Column that carries the dial of a balance; 10,000 a year. Datum: the beam's pivot axis, z = 0, along y, with the reader at +y.

- It fixes to the rear arm of the pivot support: outer face at y = -37.4, 18.6 mm wide, top at z = 14.4, with an M3 thread at z = -10.5.
- That arm has a bearing pocket open at its outer face, and a slot open at its top. The column must close both.
- Dial: a 23 x 20 mm plate, leaning back 15 degrees, its seat starting at y = -10, z = 89.
- A pointer swings in front, at y = -6 up to z = 84, then follows the dial.
- The beam reaches y = -28 and z = 14 and rocks.
- Behind, a 25 mm round slider passes, its nearest side at y = -44.5.
- Weighing plates leave 50 mm between their rims. Nothing may stand above z = 135.
- It gets knocks from hands, but is not for lifting.

The load is light and the shape is awkward, so I mould it in black ABS with 2.4 mm walls. It is a channel open to the front, and the mould parts along its front edges.

The foot wraps the rear arm. Its back wall closes the pocket and a rib over the arm covers the slot. Two small ribs, 18.7 mm apart, hold the foot square on the 18.6 mm arm. But one M3 screw is not enough for the knocks. A 20 N push on the head from the front tips the foot about the arm's lower edge, at z = -16, only 5.5 mm below the screw. That would pull a lone screw with about 450 N and bend the 2.4 mm wall there at some 120 MPa, where ABS yields at about 40. So the back wall has two more holes, 2.9 mm, at x = ±6.6, z = 9, for M2.5 x 8 screws into the arm on either side of its slot. They are 25 mm above that edge, and share only about 100 N (450 x 5.5 / 25). Each pulls with 50 N, 3 mm from a side wall: that is 150 N mm on a strip of the wall some 8 mm wide, or about 20 MPa. I ask the support's designer for their two M2.5 threads, right through the arm. The wall ends at y = -39.8, and even with a screw head there is about 2 mm to the slider behind.

Above the beam the column steps forward, to between y = -30 and -22, clear of the pointer. It is 25.4 mm wide, about half the space between the plates.

The head widens to 29.5 mm and ends at z = 112. Its front leans back 15 degrees as the dial's seat, and it is hollow from behind to keep the wall near 2.4 mm. Only the head's floor is thinner: it tapers to 1.3 mm behind the dial's lower edge, which carries next to nothing.

The model, in CadQuery:

```python
"""Tower."""

import cadquery as cq
from math import cos, radians, sin, tan

M3_CLEAR = 3.4
M2_5_CLEAR = 2.9
FORK_OUT = 37.4
FORK_W = 18.6
FORK_TOP = 14.4
FIXING_Z = -10.5
UPPER_FIXING = (6.6, 9)  # x to either side, and z: beside the slot in the rear arm
COVER_HEM = -12.5
TOWER_WALL, TOWER_W, HEAD_W = 2.4, 25.4, 29.5
TOWER_BOTTOM, TOWER_KNEE, HEAD_Z, TOWER_TOP = -19.5, 28, 89, 112
TOWER_BACK, TOWER_FRONT, DIAL_Y, DIAL_LEAN = -30, -22, -10, 15
TOWER_FACE = [(-FORK_OUT, TOWER_BOTTOM - 1), (-FORK_OUT, COVER_HEM), (TOWER_BACK, COVER_HEM + 2), (TOWER_BACK, TOWER_KNEE - 9), (TOWER_FRONT, TOWER_KNEE - 1), (TOWER_FRONT, HEAD_Z - 1.5),
              (DIAL_Y, HEAD_Z), (DIAL_Y - 30 * tan(radians(DIAL_LEAN)), HEAD_Z + 30)]  # side view of the front edges, where the mould parts
DIAL_PLACE = cq.Plane(origin=(0, DIAL_Y, HEAD_Z), xDir=(-1, 0, 0), normal=(0, cos(radians(DIAL_LEAN)), sin(radians(DIAL_LEAN))))


def both_sides(half):
    """A closed outline from its +x half."""
    return [*half, *[(-x, y) for x, y in reversed(half) if x]]


def facing_front(y, z=0):
    """An upright workplane whose normal is +y."""
    return cq.Workplane(cq.Plane(origin=(0, y, z), xDir=(-1, 0, 0), normal=(0, 1, 0)))


def tower_channel():
    """The room in the foot and the column, open to the front. A rib in it covers the slot in the top of the support's rear arm."""
    w = TOWER_WALL
    channel = (
        cq.Workplane("YZ")
        .polyline([(-FORK_OUT, TOWER_BOTTOM - 1), (DIAL_Y, TOWER_BOTTOM - 1), (DIAL_Y, HEAD_Z - 1.5), (TOWER_BACK + w, HEAD_Z - 2), (TOWER_BACK + w, TOWER_KNEE - w + 1), (-FORK_OUT, TOWER_KNEE - w),
                   (-FORK_OUT, FORK_TOP + 2), (TOWER_BACK, FORK_TOP + 1.8), (TOWER_BACK, FORK_TOP + 0.6), (-FORK_OUT, FORK_TOP + 0.4)])
        .close()
        .extrude(TOWER_W, both=True)
    )
    width = cq.Workplane("XZ", origin=(0, DIAL_Y, 0)).rect(TOWER_W - 2 * w, 2 * TOWER_TOP).extrude(FORK_OUT, taper=1)
    # two ribs hold the tower square on the rear arm
    ribs = (
        facing_front(-FORK_OUT, FORK_TOP - 4)
        .rarray(FORK_W + 0.1 + w, 1, 2, 1)
        .rect(w, 1.4)
        .extrude(FORK_OUT + TOWER_BACK, taper=0.5)
    )
    return channel.intersect(width).cut(ribs)


w, back = TOWER_WALL, -FORK_OUT - TOWER_WALL
depth = DIAL_Y - back
front = cq.Workplane("XZ", origin=(0, DIAL_Y, 0))

# the straight column and the flared head, which run into each other
flare, rise = (HEAD_W - TOWER_W) / 2, TOWER_TOP - 2 - (HEAD_Z + 6)
column = (
    front.polyline(both_sides([(TOWER_W / 2, TOWER_BOTTOM - 5), (TOWER_W / 2, HEAD_Z + 10)]))
    .close()
    .extrude(depth, taper=1)
)
head = (
    front.polyline(both_sides([(TOWER_W / 2 - flare, HEAD_Z + 6 - rise), (HEAD_W / 2 + flare, TOWER_TOP - 2 + rise)]))
    .close()
    .extrude(depth, taper=1)
)

# the round top and bottom, as cones with the same draft
sag = COVER_HEM - (TOWER_BOTTOM - 0.5)
top_r = ((HEAD_W / 2) ** 2 + 2 ** 2) / (2 * 2)
foot_r = ((TOWER_W / 2) ** 2 + sag ** 2) / (2 * sag)
top_z, foot_z = TOWER_TOP - top_r, TOWER_BOTTOM - 0.5 + foot_r
shrink = depth * tan(radians(1))
rounds = (
    front.polyline(both_sides([(HEAD_W / 2, foot_z), (HEAD_W / 2, top_z)]))
    .close()
    .extrude(depth)
    .union(cq.Workplane(obj=cq.Solid.makeCone(top_r, top_r - shrink, depth, cq.Vector(0, DIAL_Y, top_z), cq.Vector(0, -1, 0))))
    .union(cq.Workplane(obj=cq.Solid.makeCone(foot_r, foot_r - shrink, depth, cq.Vector(0, DIAL_Y, foot_z), cq.Vector(0, -1, 0))))
)

side_view = (
    cq.Workplane("YZ")
    .polyline([*TOWER_FACE, (TOWER_BACK, HEAD_Z + 30), (TOWER_BACK, TOWER_KNEE + 0.8), (back, TOWER_KNEE), (back, TOWER_BOTTOM - 1)])
    .close()
    .extrude(HEAD_W, both=True)
)

# the head is hollow from behind
inner, outer = TOWER_W / 2 - w, HEAD_W / 2 - w - 0.5
slope = (outer - inner) / (TOWER_TOP - 4 - (HEAD_Z + 6))
hollow_low = (
    facing_front(TOWER_BACK)
    .polyline(both_sides([(inner, HEAD_Z + 0.5), (inner, HEAD_Z + 10)]))
    .close()
    .extrude(DIAL_Y - TOWER_BACK, taper=1.5)
)
hollow_high = (
    facing_front(TOWER_BACK)
    .polyline(both_sides([(inner - 2.5 * slope, HEAD_Z + 3.5), (outer, TOWER_TOP - 4), (0, TOWER_TOP - w - 0.3)]))
    .close()
    .extrude(DIAL_Y - TOWER_BACK, taper=1.5)
)
dial_wall = cq.Workplane(DIAL_PLACE).workplane(offset=-w).rect(80, 80).extrude(40)
hollow = hollow_low.union(hollow_high).cut(dial_wall)

fixing_hole = facing_front(back, FIXING_Z).circle(M3_CLEAR / 2).extrude(w)
# two screws high on the arm take the knocks from the front
upper_holes = (
    facing_front(back, UPPER_FIXING[1])
    .rarray(2 * UPPER_FIXING[0], 1, 2, 1)
    .circle(M2_5_CLEAR / 2)
    .extrude(w)
)

tower = (
    column.union(head)
    .intersect(rounds)
    .intersect(side_view)
    .cut(tower_channel())
    .cut(hollow)
    .cut(fixing_hole)
    .cut(upper_holes)
)

result = tower
```
